Design the running wheel of a small trolley. Four of them grip a steel track from above and below, and must keep the trolley on it sideways too.

The track is 7.94 mm thick, with 0.8 mm corner radii. A tube lies beside it, 7.9 mm back from the running edge, and weld may fill 4 mm of that step. The axle stands 27.5 mm from the running edge. On it sit two sealed 6001 bearings (12 × 28 × 8 mm) with their inner rings 2 mm apart, centred on the track. The trolley's plate begins 11 mm from the track's mid-plane.

Each wheel carries about 70 N at up to 0.3 m/s, and now and then 400 N sideways. The trolley can tilt slightly on the track. Rain and grit get everywhere, and nobody will grease it. Volume: 400 a year.

Acetal runs on steel without grease and doesn't rust, and at 400 a year turning from rod beats paying for a mould.

The tread is 55 mm across, twice the given axle distance. Flanges of 62.5 mm reach 3.75 mm down the track's sides, just clear of the weld. The groove is 8.2 mm wide at its root, which leaves 0.26 mm of play on the track. Its sides flare by 3 degrees, so a tilted wheel bears at the flange's root, where it hardly slides, and not at the rim.

The width of 19 mm leaves 1.5 mm to the trolley's plate. The bearings press in from both ends, into 27.9 mm seats that are 0.1 mm tight because plastic gives. A 2 mm web with a 24 mm bore stands between the seats. The bearings sit 0.5 mm below the wheel's faces.

The part in FreeCAD (millimetres):

```python
"""Wheel."""

from math import radians, tan
import FreeCAD as App
import Part
from FreeCAD import Vector

WHEEL_BEARING = (12, 28, 8, 17.1)  # 6001-2RS: bore, outside, width, inner ring
lead_in = 0.5
plastic_tight = 0.1
wheel_w, tread_d, flange_d, groove_w = 19, 55, 62.5, 8.2
flange_flare = 3  # degrees: a tilted trolley bears on the flanges' roots, where they hardly slide
wheel_bore = 24
wheel_spacer_l = 2
Z = Vector(0, 0, 1)


def half_section(*corners):
    """The face of a round piece, from (diameter, z) corners."""
    points = [Vector(d / 2, 0, z) for d, z in corners]
    return Part.Face(Part.makePolygon(points + points[:1]))


seat = WHEEL_BEARING[1] - plastic_tight
root, mouth = groove_w / 2, groove_w / 2 + (flange_d - tread_d) / 2 * tan(radians(flange_flare))
upper = [
    (wheel_bore, wheel_spacer_l / 2),
    (seat, wheel_spacer_l / 2),
    (seat, wheel_w / 2 - lead_in),  # A 90 degree countersink.
    (seat + 2 * lead_in, wheel_w / 2),
    (flange_d - 2, wheel_w / 2),  # 1 mm chamfer
    (flange_d, wheel_w / 2 - 1),
    (flange_d, mouth),
    (tread_d, root),
]
lower = [(d, -z) for d, z in reversed(upper)]
wheel = half_section(*upper, *lower).revolve(Vector(0, 0, 0), Z, 360)

result = wheel
Part.show(result)
```
